A vacuum gripper senses by touch whether a sheet hangs under it: a foot on a loose vertical rod rests on the sheet and drops if the sheet is lost. The rod needs a guide.

Heights are from the underside of the bracket that carries it:
- Bracket: 30 thick, threaded M24 x 1.5 through.
- Rod: 15.94 mm, ground stainless steel. It falls by its own weight, so it must never jam.
- Fully down, the top of the foot is 335 below the bracket. The foot's hub is 20 across.
- The foot leads the suction cups by 60 mm, and the cups themselves yield by 25. The foot must follow all of this, and be stopped soon after.
- Light knocks from the side at the foot.
- Some metal dust; spanner access just below the bracket.

One per gripper, 60 a year.

The foot has to rise 60 + 25 = 85 mm in normal use. I end the guide 245 mm below the bracket, so the foot meets it after 90. The guide itself is then the stop, with 5 mm in hand.

A falling rod jams if its guide is short, so the lowest 90 mm are reamed to 16, with 0.06 of play. That is more than five diameters, and it lies as near to the foot as it can. Above, the bore is 17 and touches nothing. The piece is turned from 6061-T6 bar, drilled from both ends and anodised.

Side loads are small, so the tube is slim: 26 across, with 5 mm of wall round the guide. That is 1 mm a side more than the M24 thread, enough of a shoulder to tighten against the bracket. The flats, 22 apart, begin 10 mm below it. A groove behind the thread lets the shoulder seat.

The part in build123d (millimetres):

```python
"""Feeler guide."""

from build123d import *

M24F = (24, 1.5)
LEAD_IN = 0.5
SHOULDER_R, FILLET = 1.2, "fillet"  # the radius of a corner marked FILLET; this piece has none
RAIL_W = 30
STEM_D = 16
FEELER_D = 26
FEELER_L = 335
FEELER_TRAVEL = 90  # the foot leads the cups by 60, and rises as they come down on the sheet
GUIDE_FLATS = (22, -26, -10)
STAND = (Align.CENTER, Align.CENTER, Align.MIN)
SECTIONS = []


def outline(*points):
    """A closed outline; a third number rounds that corner."""
    with BuildSketch() as sketch:
        with BuildLine():
            Polyline(*[p[:2] for p in points], close=True)
        make_face()
        for x, y, radius in (p for p in points if len(p) == 3):
            fillet(sketch.vertices().sort_by_distance((x, y, 0))[0], radius)
    return sketch.sketch


def half_section(*points):
    """The half section of a turned piece as (diameter, z); a third number chamfers that corner, and FILLET rounds it."""
    plain, corners = [Vector(p[0] / 2, p[1]) for p in points], []
    for k, p in enumerate(points):
        here, beside = plain[k], (plain[k - 1], plain[(k + 1) % len(plain)])
        if p[2:] == (FILLET,):
            corners.append((here.X, here.Y, SHOULDER_R))
        else:
            corners += [(v.X, v.Y) for v in ([here + (v - here).normalized() * p[2] for v in beside] if len(p) == 3 else [here])]
    SECTIONS.append([corner[:2] for corner in corners])
    return Plane.XZ * outline(*corners)


def spanner_flats(across, z0, z1):
    with Locations(*[(side * across, 0, z0) for side in (-1, 1)]):
        Box(across, 2 * across, z1 - z0, align=STAND, mode=Mode.SUBTRACT)


def relief(thread, z0, z1, under=0):
    """The run-out groove of a male thread, as corners of a half section."""
    root = round(thread[0] - 1.5 * thread[1], 1)
    return [(thread[0] - under, z0), (root, z0), (root, z1)]


STEM_GUIDE = 90

end = FEELER_TRAVEL - FEELER_L
guide = end + STEM_GUIDE
with BuildPart() as part:
    revolve(half_section((STEM_D, end, LEAD_IN), (FEELER_D, end, 1), (FEELER_D, 0), *relief(M24F, 3, 0)[::-1], (M24F[0], RAIL_W, 1.2),
                         (STEM_D + 1, RAIL_W), (STEM_D + 1, guide), (STEM_D, guide - 0.3)), Axis.Z)
    spanner_flats(*GUIDE_FLATS)

result = part.part
```
